- Function: a spacer between a camera housing and the keel it is clamped to. It stops the housing twisting and keeps the clamping knob from being lost.
- Datum: the knob's axis and the keel's top face.
- Keel: a flat pad of 46 × 31 mm. Housing: a flat pad of 44 × 29 mm, 7 mm above it.
- Both pads have holes of 5.4 mm, 4.5 mm deep, 15 mm to each side of the axis.
- Knob: a 1/4-20 thread, 6.35 mm across, above a 4.6 mm neck that ends 6.5 mm up. A 4.5 × 2 rubber ring is to sit on the neck.
- Clamping force: about 650 N. A sideways jerk twists the housing with up to 5 N·m.
- Sea water, sand.
- Yearly need: 1,500.

The clamp must stay tight when wet, so the material should neither swell nor creep much. Glass-filled PBT does this, and moulding gives pegs and ring seat in one shot.

The block is 42 by 27 mm, within the length and width of both pads, to give the housing a wide base. Solid, it would sink as it cools. It therefore has a 2.5 mm floor, a wall of about 2.5 mm and a cross of ribs, open at the top. The top still bears on just over 400 mm², so 650 N is only about 1.6 MPa.

Pegs of 5 mm stand 4 mm out of both faces. If friction gave no help, 5 N·m over their 30 mm spacing would put 167 N on each, about 9 MPa in shear.

The knob passes through a 6.6 mm hole. At its top a 7.8 mm recess, 2.8 mm deep, grips the rubber ring, which is 8.5 mm outside; a 30° mouth lets it in. The thread cannot drop back through the ring, so the knob stays captive.

The model, in FreeCAD:

```python
"""Block."""

import FreeCAD as App
import Part
from FreeCAD import Vector
from math import radians, tan

LEAD_ANGLE = 30
SHORT_LEAD = 0.6
KEEL_T = 13
KEEL_LOW = 20.5
TRIPOD = App.Placement(Vector(0, -14.5, 34), App.Rotation(Vector(1, 0, 0), 180))
BLOCK = (42, 27)
PEG_D = 5
PEG_X = 15
PEG_H = 4
LEAD_SLOPE = tan(radians(LEAD_ANGLE))
KEEL_TOP = KEEL_LOW + KEEL_T / 2
DRAFT_SLOPE = tan(radians(1))
FLOOR = 2.5

high = TRIPOD.Base.z - KEEL_TOP
draft = high * DRAFT_SLOPE


def rounded_rect(length, width, radius, z):
    x = length / 2 - radius
    y = width / 2 - radius
    centres = [(x, y), (-x, y), (-x, -y), (x, -y)]
    arcs = [
        Part.makeCircle(
            radius, Vector(cx, cy, z), Vector(0, 0, 1), 90 * i, 90 * (i + 1)
        )
        for i, (cx, cy) in enumerate(centres)
    ]
    # straight sides run from the end of one corner to the start of the next
    corners = [
        (Vector(x + radius, y, z), Vector(x, y + radius, z)),
        (Vector(-x, y + radius, z), Vector(-x - radius, y, z)),
        (Vector(-x - radius, -y, z), Vector(-x, -y - radius, z)),
        (Vector(x, -y - radius, z), Vector(x + radius, -y, z)),
    ]
    edges = []
    for i in range(4):
        edges.append(arcs[i])
        edges.append(Part.makeLine(corners[i][1], corners[(i + 1) % 4][0]))
    return Part.Wire(edges)


def drafted_block(length, width, radius, z, grow):
    bottom = rounded_rect(length, width, radius, z)
    top = rounded_rect(
        length + 2 * grow, width + 2 * grow, radius + grow, z + high
    )
    return Part.makeLoft([bottom, top], True, True)


def rib(length):
    x = -length / 2
    profile = Part.makePolygon([
        Vector(x, -1.25, FLOOR),
        Vector(x, 1.25, FLOOR),
        Vector(x, 1.25 - draft, FLOOR + high),
        Vector(x, -1.25 + draft, FLOOR + high),
        Vector(x, -1.25, FLOOR),
    ])
    return Part.Face(profile).extrude(Vector(length, 0, 0))


outline = drafted_block(BLOCK[0], BLOCK[1], 4, 0, -draft)
recess = drafted_block(BLOCK[0] - 5, BLOCK[1] - 5, 1.5, FLOOR, draft)

boss = Part.makeCone(6.8, 6.8 - draft, high, Vector(0, 0, FLOOR))
rib_y = rib(BLOCK[1]).rotated(Vector(0, 0, 0), Vector(0, 0, 1), 90)
rib_x = rib(BLOCK[0])
pockets = recess.cut(boss).cut(rib_y).cut(rib_x)

pegs = []
for x in (-PEG_X, PEG_X):
    pegs.append(Part.makeCylinder(PEG_D / 2, PEG_H, Vector(x, 0, -PEG_H)))
    pegs.append(
        Part.makeCone(PEG_D / 2 + 0.1, PEG_D / 2 - 0.05, high + PEG_H, Vector(x, 0, 0))
    )

hole = Part.makeCylinder(3.3, high, Vector(0, 0, 0))
# grips the ring that keeps the knob captive
counterbore = Part.makeCylinder(3.9, 2.8, Vector(0, 0, high - 2.8))
lead = Part.makeCone(
    3.9, 3.9 + SHORT_LEAD * LEAD_SLOPE, SHORT_LEAD, Vector(0, 0, high - SHORT_LEAD)
)

result = (
    outline.cut(pockets)
    .multiFuse(pegs)
    .cut(hole)
    .cut(counterbore)
    .cut(lead)
    .removeSplitter()
)
Part.show(result)
```
